The nut that holds a centrifuge rotor on its tapered shaft must stay with the rotor, and must have something to push against when it is undone to free the taper. This part provides both.

Datum: the rotor's flat top face, on the spindle's axis.

- Nut: a flange 24 mm across and 4 mm high stands on the face. Above it the body is 18 mm across, with spanner flats from 14 mm up. It must turn freely, and it rises as it is undone.
- Rotor: four M3 threads on radius 19.5, in line with its four arms, 9 mm deep.
- Push from the nut: up to 2 kN, upward.
- Leave the spanner flats free.
- It turns at 4,500 rpm in cold, damp air, is wiped with disinfectant and must not upset the balance.
- 200 a year.

Balance asks for a round part, so the cap is turned, from 6061-T6, and anodised against the disinfectant. Four drilled holes, evenly spaced, keep it symmetrical.

Inside is a pocket 26 mm across and 5 mm deep. It leaves the nut's flange 1 mm all round and 1 mm above, so the cap never pinches a tightened nut. Over the pocket a 4 mm ledge closes in to a 19 mm hole for the nut's body. When the nut is undone its flange meets this ledge, which sees about 2,000 / (π × 24 × 4) = 7 MPa in shear.

The brim is 48 mm across and 5 mm thick, with 3.4 mm holes on radius 19.5. Each M3 screw carries 500 N, or 500 / 5.03 = 99 MPa. The middle rises to 9 mm, 5 mm below the spanner flats.

The model, in CadQuery:

```python
"""Rotor cap. It holds the nut captive, so that unscrewing lifts the rotor off its cone."""

from math import cos, radians, sin
import cadquery as cq

CLEARANCE = {3: 3.4, 4: 4.5, 5: 5.5, 6: 6.6, 8: 9, 10: 11}
CLAMP_ANGLES = (45, 135, 225, 315)
CAP_D, CAP_H, CAP_BRIM, CAP_SCREW_R = 48, 9, 5, 19.5
NUT_FLANGE = 24
NUT_FLANGE_T = 4
NUT_D = 18


def polar(r, angle):
    return r * cos(radians(angle)), r * sin(radians(angle))


def cap_profile():
    """Outside and bore, (radius, z), both from the underside."""
    room, neck = NUT_FLANGE / 2 + 1, NUT_D / 2 + 0.5
    return ([(CAP_D / 2, 0), (CAP_D / 2, CAP_BRIM - 1), (CAP_D / 2 - 1, CAP_BRIM), (16, CAP_BRIM), (14, CAP_H)],
            [(room, 0), (room, NUT_FLANGE_T + 1), (neck, NUT_FLANGE_T + 1), (neck, CAP_H)])


outside, bore = cap_profile()
cap = cq.Workplane("XZ").polyline(outside + bore[::-1]).close().revolve(360, (0, 0, 0), (0, 1, 0))
holes = (
    cq.Workplane("XY")
    .pushPoints([polar(CAP_SCREW_R, a) for a in CLAMP_ANGLES])
    .circle(CLEARANCE[3] / 2)
    .extrude(CAP_H)
)

result = cap.cut(holes)
```
